Between the two end pieces of a robot arm, 654 mm apart, the rails and ball screw need a lid against dust. The slider runs beneath it and reaches round both its edges to a tool face in front. Heights are from the arm's mounting face, widths from the centreline. The end pieces offer ledges 64.5 mm high, with M3 threads 17 mm out and 8 mm from each end. Under the lid, the slider is 62.5 mm high out to 41.5 mm, then drops to 59 mm in a trough that ends at 53.5 mm. Beyond that it rises to the tool face at 70 mm, and flat tooling may span the whole width there. The lid stands upright in use and carries nothing but a stray touch. 200 a year.

Tooling spans the arm at 70 mm and the ledges are at 64.5, so the lid may use only what lies between. At 3.5 mm thick its face ends at 68, 2 mm under the tooling and 2 mm above the slider.

It can rest only on its ends. I therefore turn both edges down into the slider's troughs as lips, reaching 3.5 mm below the sheet, which nearly doubles the stiffness, from 370 to 680 mm⁴. The width of 104 mm leaves 1.5 mm to the trough's outer walls. Even so, a push of about 17 N at mid-length closes the 2 mm gap, so it is a dust cover and no handhold.

A constant section with lips is an extrusion in 6063, sawn to 653 mm; the 0.5 mm left at each end takes up the saw's tolerance. Four countersunk M3 screws keep the heads out of the tooling's way. The fine line along the face and the shallow recess at one end are decoration.

CAD program (FreeCAD, mm):

```python
"""Y front cover."""

import FreeCAD as App
import Part
from FreeCAD import Vector

SIDES = (1, -1)
DIE_RADIUS = 0.5  # corners of all extruded sections
COVER_W = 104
COVER_T = 3.5
Y_LEN = 654
Y_COVER_Z, Y_COVER_LIP, Y_COVER_SCREW_X, Y_COVER_SCREW_Y, Y_COVER_LINE_X = 68, 7, 17, 8, 25
Y_COVER_RECESS = (47, 17.5, 0.5)
Y_COVER_GAP = 0.5  # between each sawn end of the front cover and its end piece
CLEARANCE = {3: 3.4, 4: 4.5, 5: 5.5, 6: 6.6, 8: 9}


def outline(points, y=0):
    """A closed outline of (x, z) points as a face across Y."""
    corners = [Vector(x, y, z) for x, z in points]
    return Part.Face(Part.makePolygon([*corners, corners[0]]))


def for_screws(m, points, depth):
    """Countersunk clearance holes for M screws."""
    r, wide = CLEARANCE[m] / 2, 2.24 * m / 2
    section = outline([(0, 0), (wide, 0), (r, r - wide), (r, -depth), (0, -depth)])
    form = section.revolve(Vector(0, 0, 0), Vector(0, 0, 1), 360)
    return [form.translated(Vector(*p)) for p in points]


def fillet_corners(shape, x, z, radius):
    """Round the two lengthwise edges at x and -x."""
    edges = [e for e in shape.Edges
             if abs(abs(e.CenterOfMass.x) - x) < 1e-4 and abs(e.CenterOfMass.z - z) < 1e-4]
    return shape.makeFillet(radius, edges)


def y_cover_profile():
    half, top, lip = COVER_W / 2, Y_COVER_Z, Y_COVER_LIP
    points = [(half - COVER_T, top - COVER_T), (half - COVER_T, top - lip), (half, top - lip), (half, top)]
    points += [(-x, z) for x, z in reversed(points)]
    cover = outline(points, Y_COVER_GAP).extrude(Vector(0, Y_LEN - 2 * Y_COVER_GAP, 0))
    cover = fillet_corners(cover, half - COVER_T, top - COVER_T, 2)
    cover = fillet_corners(cover, half, top, 2.5)
    cover = fillet_corners(cover, half - COVER_T, top - lip, DIE_RADIUS)
    cover = fillet_corners(cover, half, top - lip, DIE_RADIUS)
    line = outline([(Y_COVER_LINE_X - 1.2, Y_COVER_Z + 0.5), (Y_COVER_LINE_X, Y_COVER_Z - 0.7), (Y_COVER_LINE_X + 1.2, Y_COVER_Z + 0.5)])
    return cover.cut(line.extrude(Vector(0, Y_LEN, 0)))


def y_cover_recess():
    width, end, depth = Y_COVER_RECESS
    recess = Part.makeBox(width, end + 8, depth, Vector(-width / 2, -8, Y_COVER_Z - depth))
    upright = [e for e in recess.Edges if e.BoundBox.ZLength > depth / 2]
    return recess.makeFillet(2.5, upright)


part = y_cover_profile().cut(y_cover_recess())
for y, low in ((Y_COVER_SCREW_Y, Y_COVER_RECESS[2]),  # motor end
               (Y_LEN - Y_COVER_SCREW_Y, 0)):  # far end
    for hole in for_screws(3, [(s * Y_COVER_SCREW_X, y, Y_COVER_Z - low) for s in SIDES], COVER_T - low):
        part = part.cut(hole)

result = part
Part.show(result)
```
